An induction coil hangs under a hot drum and needs something to hold its shape. It has 14 turns of 8 mm cable at 12 mm pitch around an eye 200 mm along the drum and 100 mm around it. The cable's centre lies 256 mm from the drum's axis; the coil weighs 3.1 kg and runs at 20 to 30 kHz. Two end supports have facing grooves, 588 mm apart at their floors, 4 mm deep and 2 mm wide, between radii of 259.5 and 261.5 mm. The inner cable end must pass outwards, and a thermostat that opens at 140 °C fixes at the middle with two M3 screws 24 mm apart. 200 a year.

Metal here would heat in the coil's field, so the former is glass-cloth phenolic laminate, good to 180 °C and above the thermostat's 140 °C.

It is a flat sheet, 1.5 mm thick, sprung into the grooves. Bending it to a 260 mm radius strains its faces by 0.75 / 260.75 = 0.3 %, so it needs no moulding. It is 587 mm long, 1 mm less than the grooves allow, and covers 110° of arc, past the outermost turn on each side.

Sixty 3.4 mm holes lie in four rows, between the turns and just beyond the first and last, so that each turn can be laced down on all four sides; the cable's last run, at the back, has a hole on its inner side only. Two more take the thermostat, and a 24 mm hole lets the inner lead out.

Only the outline is laser cut, more than 20 mm from the turns, and its char is sanded off because char conducts. The holes are drilled.

The model, in FreeCAD:

```python
"""Coil former. Thin sheet, sprung into the grooves of the two saddles."""

from math import cos, degrees, radians, sin
import FreeCAD as App
import Part
from FreeCAD import Vector

SIDES = (-1, 1)
CLEAR = {3: 3.4, 4: 4.5, 5: 5.5, 6: 6.6, 8: 9, 10: 11, 14: 15.5}  # holes for screws
DRUM_D = 460
COIL_GAP = 22
COIL_CABLE = 8
COIL_TURNS = 14
COIL_PITCH = 12
COIL_EYE = (200, 100)
FORMER_R, FORMER_L, FORMER_T, FORMER_ARC = DRUM_D / 2 + COIL_GAP + COIL_CABLE, 587, 1.5, 110
COIL_R = FORMER_R - COIL_CABLE / 2
CUTOUT_PITCH, LEAD_HOLE, LEAD_X = 24, 24, -44


def between_turns(eye):
    return [s * (eye / 2 + (n - 0.5) * COIL_PITCH) for s in SIDES for n in range(COIL_TURNS + 1)]


LACING = [*[(x, 0) for x in between_turns(COIL_EYE[0])], *[(-LEAD_X, y) for y in between_turns(COIL_EYE[1])]]
FORMER_HOLES = [*[(x, y, CLEAR[3]) for x, y in LACING], *[(s * CUTOUT_PITCH / 2, 0, CLEAR[3]) for s in SIDES], (LEAD_X, COIL_EYE[1] / 2, LEAD_HOLE)]

outer_r = FORMER_R + FORMER_T
half_sin, half_cos = sin(radians(FORMER_ARC / 2)), cos(radians(FORMER_ARC / 2))

x0 = -FORMER_L / 2
inner_a = Vector(x0, -FORMER_R * half_sin, -FORMER_R * half_cos)
inner_b = Vector(x0, FORMER_R * half_sin, -FORMER_R * half_cos)
outer_a = Vector(x0, -outer_r * half_sin, -outer_r * half_cos)
outer_b = Vector(x0, outer_r * half_sin, -outer_r * half_cos)

profile = Part.Wire([
    Part.Arc(inner_a, Vector(x0, 0, -FORMER_R), inner_b).toShape(),
    Part.LineSegment(inner_b, outer_b).toShape(),
    Part.Arc(outer_b, Vector(x0, 0, -outer_r), outer_a).toShape(),
    Part.LineSegment(outer_a, inner_a).toShape(),
])
former = Part.Face(profile).extrude(Vector(FORMER_L, 0, 0))

# radial holes, spaced along the arc of the coil
holes = [
    Part.makeCylinder(size / 2, 4 * FORMER_T, Vector(x, 0, -FORMER_R - 2 * FORMER_T), Vector(0, 0, 1))
    .rotated(Vector(0, 0, 0), Vector(1, 0, 0), degrees(y / COIL_R))
    for x, y, size in FORMER_HOLES
]
former = former.cut(holes)

result = former
Part.show(result)
```
